Two small wheels under a toy car drive it across the floor. Each wears a soft tread ring, and I need the wheel inside the ring.

The tread is 20 mm outside when fitted, has a free bore of 16 mm and is 3.2 mm wide. It should sit from 11 to 14.2 mm from the car's middle. The axle is 2 mm steel wire, knurled under the wheel, 10 mm above the floor, and ends 14 mm from the middle. The wheel must turn with it.

The axle's bearing ends 9.8 mm from the middle, and the housing leaves room out to 14.9 mm.

At worst the two wheels carry the whole car, 4 N, so each passes on at most 2 N of grip, or 0.02 N·m. There is dust and hair on the floors. 400,000 wheels a year.

The rim is 16.4 mm across, so the 16 mm tread is stretched by 2.5 % and holds itself without glue. On the inner side a flange of 18.2 mm diameter sets the tread's place and stays 0.9 mm below its running surface. The outer edge has no flange and is chamfered, so that the ring slips on by hand. Only the stretch keeps it from creeping outward, which has to be tested.

With 2 N to carry, ABS is strong enough and cheap to mould. The wheel is a cup: a 1.5 mm web, a rim about 1.3 mm thick and a 5 mm hub. The cup opens outward, so the mould needs no slide.

The hub is as wide as the wheel, 4.4 mm, so it covers the last 4 mm of the knurled axle, in a 1.97 mm bore with a lead-in at each end. The wheel lies from 10 to 14.4 mm, 0.2 clear of the bearing and 0.5 of the housing.

The part in build123d (millimetres):

```python
"""Drive wheel, about its axle. Its inner face is at z = 0, which lies 10 mm from the car's middle; z points outward."""

import math
from build123d import *

PIN_GRIP = 1.97
PIN_LAND = 5
CASE_DRAFT = 0.6
DRIVE_WHEEL_D, DRIVE_WHEEL_W, TREAD_THICK = 20, (10, 14.4), 1.8


def plan(z):
    return Plane.XY.offset(z)


def height(level, point):
    return level(*point[:2]) if callable(level) else level


def outline(view, level, points):
    """A sketch with rounded corners. The level is a number, or a function of the point for a slanted plane."""
    spots = [view(height(level, p)).from_local_coords((p[0], p[1])) for p in points]
    count, corners = len(spots), []
    ways = [(spots[(k + 1) % count] - spots[k]) for k in range(count)]
    halves = [math.radians(ways[k - 1].get_angle(ways[k])) / 2 for k in range(count)]
    reach = [(p[2] if len(p) > 2 else 0) * math.tan(half) for p, half in zip(points, halves)]
    room = [0.95 * ways[k].length / max(reach[k] + reach[(k + 1) % count], 1e-9) for k in range(count)]
    for k in range(count):
        back, before, after = reach[k] * min(1, room[k - 1], room[k]), ways[k - 1].normalized(), ways[k].normalized()
        corners.append((spots[k] - before * back, before, spots[k] + after * back))
    edges = []
    for (start, way, end), following in zip(corners, corners[1:] + corners[:1]):
        if (end - start).length > 1e-6:
            edges.append(Edge.make_tangent_arc(start, way, end))
        edges.append(Edge.make_line(end, following[0]))
    return Face(Wire(edges))


def turned(view, at, profile):
    """A body of revolution from (radius, level[, corner radius]) about the normal through a point of the view."""
    base = view(0)
    centre = base.from_local_coords(tuple(at[:2]))
    section = outline(lambda _: Plane(centre, x_dir=base.x_dir, z_dir=-base.y_dir), 0, profile)
    return Solid.revolve(section, 360, Axis(centre, base.z_dir))


def pin_bore(d, a, b, view=plan, at=(0, 0), land=PIN_LAND):
    """A bore with a lead-in at each end. A long one bears in the middle, and opens toward its ends to free the core pins."""
    low, high = min(a, b), max(a, b)
    run = (high - low - land) / 2
    mouth = d / 2 + max(run, 0) * math.tan(math.radians(CASE_DRAFT))
    waist = [(d / 2, low + run), (d / 2, high - run)] if run > 0.3 else []
    return turned(view, at, [(0, low), (mouth + 0.15, low), (mouth, low + 0.3), *waist, (mouth, high - 0.3), (mouth + 0.15, high), (0, high)])


rim, wide = DRIVE_WHEEL_D / 2 - TREAD_THICK, DRIVE_WHEEL_W[1] - DRIVE_WHEEL_W[0]
with BuildPart() as wheel:
    add(turned(plan, (0, 0), [(0, 0), (rim + 0.9, 0), (rim + 0.8, 1), (rim + 0.03, 1), (rim - 0.03, wide - 0.4), (rim - 0.3, wide),
                              (rim - 1.3, wide), (rim - 1.4, 1.5), (2.5, 1.5), (2.4, wide), (0, wide)]))
    add(pin_bore(PIN_GRIP, 0, wide), mode=Mode.SUBTRACT)

result = wheel.part
```
